In a breaker's plug-in contact, a comb-shaped leaf spring presses ten copper fingers onto a bar. This piece backs the comb and leads its force into two side cheeks. Datum: the middle of the contact, x across, z outward.

- Cheeks: 2 mm thick, inner faces at x = ±21 mm. Each has a slot 5.2 mm long in y, from z = 22.2 to 26.4 mm.
- The comb's own tab shares that slot. The comb's flat back lies at z = 23.4 mm and is 8 mm wide in y.
- Load: 400 N outward, spread evenly between the cheeks, all the time.
- It sits beside conductors that carry 1600 A of alternating current.
- Quantity: 36,000 a year.

This is a short beam on two tabs, so a flat blank is enough, and 36,000 a year pays for a blanking die.

The body is 41.8 mm long, 0.1 mm short of each cheek, and 10 mm wide, so that it covers the comb's 8 mm back. A 5 mm tab at each end passes through the cheek's slot and ends flush with its outer face, 46 mm over both.

Thickness follows from bending: 400 N x 42 mm / 8 = 2.1 N m. On a section of 10 x 3 mm that gives 140 MPa. At 2 mm it would be 315 MPa, above the 210 MPa or so at which 304 yields. The 3 mm also fills the slot above the comb.

Austenitic stainless steel is chosen because it carries hardly any flux, so the current beside it doesn't heat it as it would plain steel. The blanks are tumbled to take off the burr.

The part in build123d (millimetres):

```python
"""Spring bar."""

from functools import cache
from build123d import *

PLAY = 0.2  # end play of the body between the cheeks, both ends together
TERMINAL_NECK = 42
CHEEK_T = 2
COMB_TAB = 5
SPRING_BAR_W = 10
SPRING_BAR_T = 3


@cache
def make_spring_bar():
    """Carries the comb's 400 N into the cheeks.

    Drawn from its inner face: z = 0 here is the comb's back, 23.4 mm out from the middle of the contact.
    """
    with BuildPart() as bar:
        with BuildSketch():
            RectangleRounded(TERMINAL_NECK - PLAY, SPRING_BAR_W, 1)
            Rectangle(TERMINAL_NECK + 2 * CHEEK_T, COMB_TAB)
        extrude(amount=SPRING_BAR_T)
    return bar.part


result = make_spring_bar()
```
